We need a seat for a moulded propeller on the end of a 6 mm steel shaft. It must disappear inside the propeller's hub. Heights are from the hub's underside.

The shaft ends at 9.5 mm. It has a knurl of 6.08 mm from 2 to 7 mm and an M3 thread in its end. The hub's pocket is 25.8 mm across and 5 mm deep, then 9.15 mm across up to 12.5 mm. Above that a 6 mm bore goes on through the hub's top at 18 mm, and any screw head on this piece must fit inside it. Four M3 screws come down through the hub on a 19 mm circle. Their sleeves stand at 5 mm, and the screws reach 4.9 mm below that.

The propeller pulls up with 74 N and needs 2 N m, at 8,400 rpm. It must run true and be changed often, while this piece stays on the shaft. Quantity is 4,000 a year, for outdoor use.

Frequent propeller changes wear the four threads, and there is only 5 mm of depth for them. That points to 7075-T6, the strongest of the usual aluminium bars. The torque itself is light work: 2 N m at 9.5 mm radius is 53 N a screw.

The piece is a disc of 25.5 x 5 mm with a 9 mm pilot up to 12 mm. Pilot and seat are turned together, so the propeller sits square and central; the pilot has 0.075 mm of play a side and the disc 0.15 mm.

From below, a 6 mm bore runs 9.5 mm deep and is pressed over the knurl until the shaft meets its floor. The 2.5 mm floor has a 3.3 mm hole for the centre screw, which holds the flange down against the lift. The M3 threads go right through and leave 1.75 mm to the rim.

The model, in OpenSCAD:

```openscad
// Propeller flange.

$fn = 96;
eps = 0.01;

M3_HOLE = 3.3;
SHAFT_D = 6;
HUB_HOLE_R = 9.5;
HUB_SCREWS = 4;
FLANGE_D = 25.5;
FLANGE_T = 5;
PILOT_D = 9;
PILOT_TOP = 12;
PILOT_FLOOR = 2.5;

r = SHAFT_D / 2;
rim = FLANGE_D / 2;
pilot = PILOT_D / 2;
floor = PILOT_TOP - PILOT_FLOOR;

difference() {
    rotate_extrude()
        polygon([
            [r + 0.4, 0], [rim - 0.4, 0], [rim, 0.4],
            [rim, FLANGE_T - 0.4], [rim - 0.4, FLANGE_T],
            [pilot, FLANGE_T], [pilot, PILOT_TOP - 0.5],
            [pilot - 0.5, PILOT_TOP], [M3_HOLE / 2, PILOT_TOP],
            [M3_HOLE / 2, floor], [r, floor], [r, 0.4]
        ]);

    for (k = [0 : HUB_SCREWS - 1])
        rotate([0, 0, 360 * k / HUB_SCREWS])
            translate([HUB_HOLE_R, 0, -eps])
                cylinder(r = 1.5, h = FLANGE_T + 2 * eps);
}
```
